We need a cover for the opening in a drone's belly through which the power board is taken out. It faces rain, spray and grit from the rotors' wash, and comes off only for service.

Take the opening's centre as datum. The opening is 103 x 87 mm with 3 mm corners. Round it, on the inside, runs a flat ledge, sunk in a recess of 111 x 95 mm with 7 mm corners. Four pillars with M3 threads stand at 80 x 68 mm; the cover bears on their ends, 2 mm below the ledge. A foam seal fills those 2 mm and pushes back all round the edge. The belly's outer surface lies 0.9 mm below the pillar ends, and the cover should finish about level with it. Quantity: 100 a year.

The cover has to stay flat between four screws while foam pushes on its rim, and only about 0.9 mm of depth is free. That calls for a stiff sheet: 1 mm of 5052-H32 aluminium is some forty times stiffer than nylon of the same thickness. It stands 0.1 mm proud of the belly, which does no harm.

The plate is 110 x 94 mm with 6.5 mm corners. That leaves 0.5 mm all round in the recess and covers 3.5 mm of ledge beyond the opening, enough for the seal. Four 3.4 mm holes match the pillars. They are plain, since the pillars set the gap and the screws can be pulled tight without crushing the foam. But they lie inside the ring of foam, which can't keep water out of them, so each screw is bedded under its head in sealant that stays soft and lets the cover come off for service. It has to be renewed each time.

A laser cuts the outline and holes in one pass, with no tool to pay for. The edges are tumbled, then the plate is painted. It weighs about 28 g.

CAD program (CadQuery, mm):

```python
"""Hatch."""

import cadquery as cq

CLEAR = {2.2: 2.5, 2.5: 2.9, 3: 3.4, 4: 4.5, 5: 5.5}
HATCH_T = 1
HATCH_MARGIN = 1.5
HATCH_RIM = 3.5
POWER_BOARD = (100, 84)
POWER_HOLES = (80, 68)


def rounded(width, length, radius):
    return cq.Sketch().rect(width, length).vertices().fillet(radius).reset()


def hatch_plan(grow):
    """The opening by which the power board leaves."""
    return rounded(*[size + 2 * (HATCH_MARGIN + grow) for size in POWER_BOARD], 3 + grow)


hatch = (
    cq.Workplane("XY")
    .placeSketch(hatch_plan(HATCH_RIM))
    .extrude(HATCH_T)
    .faces(">Z")
    .workplane(origin=(0, 0, HATCH_T))
    .rect(*POWER_HOLES, forConstruction=True)
    .vertices()
    .hole(CLEAR[3])
)

result = hatch
```
